When this robot parks at its dock, two plates on its front take the charging current from sprung contacts. You are designing the plate.

All positions are from the plate's centre, seen from the front.
- Current: up to 15 A at 48 V, thousands of dockings.
- The dock's contact may land up to 10 mm left or right of the centre, and must find flat metal.
- The plate lies on the floor of a plastic recess, 6 mm deep and 44 high. The recess ends 35 mm to one side; a charging socket begins 40 mm to the other.
- Two metal sleeves, 8 mm across, meet its back at (−18, 12) and (18, −12). Both take clamping force, and the lower one the current; M4 screws run through them.
- Nothing may stand out of the recess.
- Dry indoor air. 200 a year.

The plate needs good conduction, a face that stays bright and enough stiffness to be clamped at two points. Brass C260, 3 mm thick, laser-cut and plated with 8 µm of nickel, gives that without tooling.

It measures 52 × 36 mm with R2 corners. In the recess this leaves 4 mm above and below, 9 mm at the end and 14 mm to the socket.

The two 4.5 mm holes follow the sleeves on the diagonal. Button heads 7.6 mm across leave a clear band 28 mm wide in the middle, so a contact that lands 10 mm off still meets flat brass. Plate and heads together are 5.2 mm high and stay below the rim.

Current is no problem: through the section at a hole, 15 / ((36 − 4.5) × 3) = 0.16 A/mm². The thickness serves stiffness and wear. Turned half round, the plate is the same, so there is no left and right.

CAD program (OpenSCAD, mm):

```openscad
// Charge contact.

$fn = 96;

eps = 0.01;

clear_m4 = 4.5;
contact = [52, 36, 3];
contact_radius = 2;
contact_screw = [18, 12];
contact_screws = [
    [-contact_screw[0], contact_screw[1]],
    [contact_screw[0], -contact_screw[1]]
];

module rounded_rectangle(size, r) {
    offset(r = r)
        square([size[0] - 2 * r, size[1] - 2 * r], center = true);
}

difference() {
    linear_extrude(height = contact[2])
        rounded_rectangle(contact, contact_radius);
    for (p = contact_screws)
        translate([p[0], p[1], -eps])
            cylinder(d = clear_m4, h = contact[2] + 2 * eps);
}
```
